- Task: close the upright corner between two corrugated walls of an oil tank, oil-tight over their full height of 735.
- Datum: the corner line where the inner faces of the two walls meet at 90°. Both walls are 1.2 mm sheet and stop at this line, so their outer faces leave an open notch.
- Long wall: 1,046 between corners, flat for 58.8 from the datum, then the first fin.
- Short wall: flat for only 23.8, then its first fin.
- Room to make the joint must stay free beside each fin.
- Load: oil at up to 20 kPa at the foot, pushing both walls outward.
- Weather from -25 to 40 °C on one side, hot oil on the other.
- 1,600 a year.

Two thin sheets that only touch along an edge give a poor seam. A separate angle strip laid over both turns it into two lap welds on flat sheet.

- **Legs:** the strip covers 28 of the long wall and 12 of the short one. The short wall has just 23.8 before its first fin, so 12 leaves 11.8 for the bead; a leg of 28 would run into the fin. On the long wall 30.8 stays free.
- **Sheet:** 1.2 mm, like the walls, so neither side of the weld burns through before the other melts. If the strip held half the long wall's thrust, it would carry 0.02 x 523 = 10.5 N/mm, a direct pull of 9 MPa.
- **Fold:** one right angle with an inside radius of 1.2, which fits closely round the walls. Soft DC01 takes that radius easily.
- **Length:** 735, the walls' full height.
- **Process:** laser-cut strip, one stroke on the brake.

The model, in CadQuery:

```python
"""Wall corner, lying along X: the X axis is the corner line, with mid-height at the origin. The long wall runs toward -Y, the short one toward -Z."""

import cadquery as cq

WALL_H = 735
WALL_T = 1.2
CORNER_SIDE_LAP, CORNER_END_LAP = 28, 12  # how far the strip covers the long wall and the short one, from the corner line

# The edge view of the strip, with an inside radius of WALL_T at the bend
corner = (
    cq.Workplane("YZ")
    .moveTo(-CORNER_SIDE_LAP, 2 * WALL_T)
    .lineTo(0, 2 * WALL_T)
    .tangentArcPoint((2 * WALL_T, 0), relative=False)
    .lineTo(2 * WALL_T, -CORNER_END_LAP)
    .lineTo(WALL_T, -CORNER_END_LAP)
    .lineTo(WALL_T, 0)
    .tangentArcPoint((0, WALL_T), relative=False)
    .lineTo(-CORNER_SIDE_LAP, WALL_T)
    .close()
    .extrude(WALL_H / 2, both=True)
)

result = corner
```
